A gas spring that helps lift a robot's arm pushes with 32 kN on this pin, which anchors its lower eye between two iron lugs; the eye swings on its own bearing and the pin stays still. Measured inward from the outer lug's face, that lug is 38 mm thick with a 42 mm bore, the eye's bearing (35 mm bore, 28 mm wide) lies from 54 to 82 mm, a loose spacer follows to 97 mm, and there the second lug's 35 mm bore begins, 113 mm deep. The pin goes in from outside, must locate the bearing endways, and can be held by four M6 threads on a 54 mm circle in the outer face, which is 92 mm across; 480 a year.

With the lugs' reactions taken 49 mm either side of the load, the bending moment is 16,000 × 49 = 784 N·m. On the 35 mm section that gives 186 MPa, so I choose quenched and tempered 42CrMo4 bar, which needs no heat treatment after turning.

The pin is stepped. It is 42 mm thick for the first 54 mm and 35 mm beyond, so the step bears on the bearing's inner ring and traps it against the spacer. The thin end also passes freely through the outer lug before it meets its own fits. It runs on to 138 mm, which gives 41 mm of support in the inner lug.

A 68 mm head, 10 mm thick, seats on the outer face. Four M6 screws sunk in it stop the pin from turning or creeping out. Chamfers at the end and at the step lead it in.

The part in CadQuery (millimetres):

```python
"""Lower balancer pin."""

import cadquery as cq

EYE_BEARING = (35, 72, 28)
BALANCER_Y = 172
PIN_D = 35
PIN_STEP = 42
PIN_LENGTH = 138
LOWER_PIN_AT = (368, 240, 385)
HEAD_D, HEAD_HEIGHT = 68, 10
BOLT_CIRCLE_R = 27
BOLT_CLEARANCE, BOLT_COUNTERBORE, BOLT_SINK = 6.6, 11, 6

step = BALANCER_Y + EYE_BEARING[2] / 2 - LOWER_PIN_AT[1]
small = (PIN_D - 0.03) / 2
large = (PIN_STEP - 0.03) / 2
head = HEAD_D / 2

# Half section of a pin whose head bears at z = 0.
section = [
    (0, -PIN_LENGTH),
    (small - 1, -PIN_LENGTH),
    (small, 1 - PIN_LENGTH),
    (small, step),
    (large - 1, step),
    (large, step + 1),
    (large, 0),
    (head, 0),
    (head, HEAD_HEIGHT - 1),
    (head - 1, HEAD_HEIGHT),
    (0, HEAD_HEIGHT),
]

piece = cq.Workplane("XZ").polyline(section).close().revolve(360, (0, 0, 0), (0, 1, 0))

result = (
    piece.faces(">Z")
    .workplane(origin=(0, 0, 0))
    .polarArray(BOLT_CIRCLE_R, 45, 360, 4)
    .cboreHole(BOLT_CLEARANCE, BOLT_COUNTERBORE, BOLT_SINK)
)
```
